A mower's caster has a 10 mm steel stem that drops 8 mm when the nose is lifted. We need the piece at its top that stops the drop and carries a 4 x 2 mm disc magnet for a Hall switch.

Measure from the stem's top end. With the mower on the ground, a bush flange, 18 mm across, lies 17.5 mm below it. The piece must land on that flange after 8 mm. A 3 x 16 mm spring pin crosses the stem 5 mm below its end. The Hall switch sits on the stem's axis, 6.1 mm above the end. It turns on at 12.5 mT and off at 9.5 mT, and only a south pole facing it works it. A fixed rubber cap, 30 mm inside, comes between, with its inner face 4.5 mm above the end.

The stem swivels endlessly, and the switch must read the same at every angle. The hanging caster weighs 2.2 N. Grease and damp are present. Quantity: 6,000 a year.

Steel round the magnet would draw its field away from the switch, so this is plastic. Acetal slides well on the bush if the caster turns while it hangs, and takes up little water.

The collar is moulded on a core pin, 16 mm across and 12.6 mm high. Its underside is 9.5 mm below the stem's end, which leaves exactly the 8 mm of drop. The bore starts at 10.3 mm and tapers slightly to leave the core.

The magnet sits on the axis, so swivelling does not change the reading. It goes in from below, into a 3.95 mm pocket that grips it, and the stem's end, 0.3 mm under it, keeps it from falling out. Its south pole must face up, toward the switch; the pocket takes it either way round, so the pole is checked before it is pressed in. Only 0.8 mm of plastic covers it. That puts its face 3.8 mm from the switch and leaves 1.4 mm to the cap. The 3 mm pin hole is drilled across after moulding, which saves a slide in the tool.

CAD program (CadQuery, mm):

```python
"""Magnet collar. Its origin is the middle of its underside, 9.5 mm below the stem's end; sizes named _Z are heights above the floor."""

import cadquery as cq

TRAIL = 16
ROD_D = 10
ROD_ARM_Y = 42
STEM_TOP_Z = 146.5
CASTER_BOSS_Z = 128
CASTER_DROP = 8
COLLAR_D = 16
COLLAR_PIN = 4.5
MAGNET_COLLAR_Z = CASTER_BOSS_Z + 1 + CASTER_DROP
MAGNET_D, MAGNET_T, MAGNET_Z, MAGNET_SKIN = 4, 2, STEM_TOP_Z + 0.3, 0.8  # 29 mT at the Hall switch, 2 mT with the stem dropped

ROD_ACROSS = cq.Vector(TRAIL, ROD_ARM_Y, 0).normalized()


def magnet_collar_moulding():
    """The magnet goes in from below, and the stem's end keeps it there."""
    seat = MAGNET_Z - MAGNET_COLLAR_Z
    socket = cq.Workplane("XY").circle((ROD_D + 0.3) / 2).extrude(seat, taper=0.6)
    pocket = cq.Workplane("XY", origin=(0, 0, seat)).circle((MAGNET_D - 0.05) / 2).extrude(MAGNET_T)
    return (
        cq.Workplane("XY")
        .circle(COLLAR_D / 2)
        .extrude(seat + MAGNET_T + MAGNET_SKIN, taper=1.0)
        .cut(socket)
        .cut(pocket)
    )


pin_hole = (
    cq.Workplane(cq.Plane(origin=(0, 0, COLLAR_PIN), xDir=(0, 0, 1), normal=ROD_ACROSS))
    .circle(3 / 2)
    .extrude(COLLAR_D, both=True)
)

result = magnet_collar_moulding().cut(pin_hole)
```
